An acoustic beacon must stand upright on the starboard side of an ROV's hull, and come out for use elsewhere. The hull is a cylinder of 74 mm radius with two radial M4 threads, 12° above and below the horizontal; from its axis and the plane of those threads, the beacon's axis is 82 mm outboard and 13 mm forward. Its stem is 10 mm thick and reaches from 8 mm below the hull's axis to a shoulder 68 mm above it, with a 5 mm cable leaving at the bottom. The beacon weighs 40 g, water drag adds about 1 N, the place is in salt water, and 60 holders are needed a year.

The loads are tiny; the work is to join an upright bore to a round hull. PA12 powder printing gives both in one piece, and black dye is finish enough in salt water.

A 15 × 16 mm column runs the full 76 mm of the stem, and the beacon's shoulder rests on its top. The bore is 10.4 mm, so the stem slides in by hand and the cable leaves freely below. The cable's plug is wider than the bore, so it is wired on once the beacon is in, and comes off before the beacon is taken out.

A saddle 6 mm thick reaches aft from the column to the two M4 screws. Their heads stand on the saddle's outer face. Because they stand 13 mm behind the beacon, the 8 mm wide room kept for each head passes the column with 1 mm to spare, and a driver goes straight in.

An M3 set screw holds the stem from behind, 50 mm above the hull's axis. It runs in a metal insert in a small boss, since a thread in nylon would wear each time the beacon is taken out.

The model, in build123d:

```python
"""Probe holder, as it sits on the hull: x to port, y aft from the hull's front end, z up from the hull's axis.

The two M4 threads lie at y = 197; angles count from the top toward port.
"""

import functools
from build123d import *

CLEAR = {2: 2.4, 2.5: 2.9, 3: 3.4, 4: 4.5, 5: 5.5, 6: 6.6, 10: 10.2}
INSERT_D, INSERT_L = 4, 5  # heat-set insert M3
HULL_R = 74
FIT = 0.2  # play a side round the beacon's stem
SADDLE_T = 6
PROBE_SCREWS = [(-78, 197), (-102, 197)]
PROBE_AT, PROBE_D, HOLDER_W, HOLDER_Z, HOLDER_SET_Z = (-82, 184), 10, 15, (-8, 68), 50
HIGH = (Align.CENTER, Align.CENTER, Align.MAX)
ABOUT_Y = Plane.XY  # profiles as (radius, y)
ABOUT_Z = Plane.XZ  # profiles as (radius, z)


def outline(points, plane=Plane.XY):
    """A face through points (a, b); (a, b, r) is reached on an arc that turns left, or right if r is negative."""
    with BuildSketch(plane) as sketch:
        with BuildLine():
            for start, end in zip(points, [*points[1:], points[0][:2]]):
                if len(end) == 3:
                    RadiusArc(start[:2], end[:2], -end[2])
                else:
                    Line(start[:2], end)
        make_face()
    return sketch.sketch


def radial(angle, y, r):
    """A place on the hull whose z points outward."""
    return Rot(0, angle, 0) * Pos(0, y, r)


def facing(at, way):
    """A place whose z points the given way."""
    return Location(Plane(at, z_dir=way))


@functools.cache
def seat(d, head, under, over, sunk=False):
    """A screw's way: its clearance hole under z = 0, and room for head and driver over it."""
    cone = (head - CLEAR[d]) / 2 if sunk else 0
    with BuildPart() as hole:
        revolve(outline([(0, over), (head / 2, over), (head / 2, 0), (CLEAR[d] / 2, -cone), (CLEAR[d] / 2, -under), (0, -under)], ABOUT_Z), Axis.Z)
    return hole.part


def ring(r, y):
    return outline([(r[0], y[0]), (r[1], y[0]), (r[1], y[1]), (r[0], y[1])], ABOUT_Y)


def saddle(r, angles, y, thick=SADDLE_T):
    """A shell that lies on the hull between two angles."""
    with BuildPart() as shell:
        revolve(Rot(0, angles[0] - 90, 0) * ring((r, r + thick), y), Axis.Y, angles[1] - angles[0])
    return shell.part


HOLDER_SET = facing((PROBE_AT[0], PROBE_AT[1] + PROBE_D / 2 + 7, HOLDER_SET_Z), (0, 1, 0))

x, y = PROBE_AT
with BuildPart() as holder:
    with BuildSketch(Plane.XY.offset(HOLDER_Z[0])):
        with Locations(PROBE_AT):
            RectangleRounded(HOLDER_W, HOLDER_W + 1, 2)
    extrude(amount=HOLDER_Z[1] - HOLDER_Z[0])
    add(saddle(HULL_R, (-107, -73), (y, PROBE_SCREWS[0][1] + 6)))
    with Locations(HOLDER_SET):
        Cylinder(INSERT_D + 0.5, 6, align=HIGH)
        Cylinder(CLEAR[3] / 2, 9, align=HIGH, mode=Mode.SUBTRACT)
        Cylinder(INSERT_D / 2, INSERT_L + 0.5, align=HIGH, mode=Mode.SUBTRACT)
    with Locations((x, y, 0)):
        Cylinder(PROBE_D / 2 + FIT, 200, mode=Mode.SUBTRACT)
    with Locations(*[radial(a, at, HULL_R + SADDLE_T) for a, at in PROBE_SCREWS]):
        add(seat(4, 8, SADDLE_T + 1, 20), mode=Mode.SUBTRACT)

result = holder.part
```
